A protective device that must open while its handle is held up needs a pawl, which passes the handle's thrust to the contact rocker until a latch lets it give way. It turns on a 2 mm stud, the datum, in a gap 1.7 wide; a link of 1.4 mm wire pushes it at (-0.5, -4.8) with up to 55 N, upwards and 10 degrees to the left, so that the thrust passes 1.3 from the stud, and the latch stands against it from the left at x = -0.6, y -9.1 to -8.5, with a ledge just below. When the handle falls, a 3.2 mm post at (3.9, -7.0) must stop the pawl 7 degrees past the latch; 500,000 are needed a year, for closed cases that are never lubricated again.

The latch should feel little of the 55 N, yet its edge must slide off cleanly for the device's whole life. The latch bears on the toe at 8.8 from the stud, the middle of its 0.6, while the thrust passes at 1.3, so the latch carries 55 x 1.3 / 8.8 = 8.1 N.

The part is flat, so it is stamped from 1.5 mm steel, which leaves 0.2 of side play in the gap. Plain stamping leaves only about a third of a cut edge smooth and the rest torn, which would scrape the latch, so the toe's left face must be shaved after blanking to bear over the full 1.5. On the latched 0.6 the pressure is then 8.1 / (0.6 x 1.5) = 9.0 MPa. Case hardening to 52 HRC, 0.2 deep, keeps that edge from wearing round, and the core stays tough. A phosphate coat holds molybdenum disulphide grease on the toe and in both holes, as nobody can grease them later.

The holes are 2.1 and 1.5, each with 0.1 of play, and at least 1.5 of steel surrounds them. The right flank slants up from the toe and meets the post.

The part in CadQuery (millimetres):

```python
"""Pawl."""

import cadquery as cq

PIN_D = 2
PIN_PLAY = 0.1
ROCKER_AT = (44, 7)
PAWL_AT = (51.6, 15.5)
LINK_AT = (51.1, 10.7)
LINK_D = 1.4
PAWL_W = (2.4, 3.9)
STRUT_END = (7, -0.6)


def plus(point, by):
    return (point[0] + by[0], point[1] + by[1], *point[2:])


def minus(point, by):
    return (point[0] - by[0], point[1] - by[1], *point[2:])


PAWL_TOE = minus(plus(ROCKER_AT, STRUT_END), PAWL_AT)
PAWL_OUTLINE = [PAWL_TOE, (0.6, PAWL_TOE[1], 0.4), (2.6, -4, 3), (2.6, 2.6, 2.4), (-2.6, 2.6, 2.4), (-2.9, -6.2, 1.6), (PAWL_TOE[0], -7.6)]
PAWL_HOLES = [((0, 0), PIN_D + PIN_PLAY), (minus(LINK_AT, PAWL_AT), LINK_D + PIN_PLAY)]
PAWL_T = PAWL_W[1] - PAWL_W[0]

pawl = cq.Workplane("XY").polyline([corner[:2] for corner in PAWL_OUTLINE]).close().extrude(PAWL_T)
for corner in PAWL_OUTLINE:
    if len(corner) > 2:
        x, y, r = corner
        pawl = pawl.edges("|Z").edges(cq.selectors.NearestToPointSelector((x, y, PAWL_T / 2))).fillet(r)

for at, d in PAWL_HOLES:
    pawl = pawl.faces(">Z").workplane(origin=(0, 0, 0)).pushPoints([at]).hole(d)

result = pawl
```
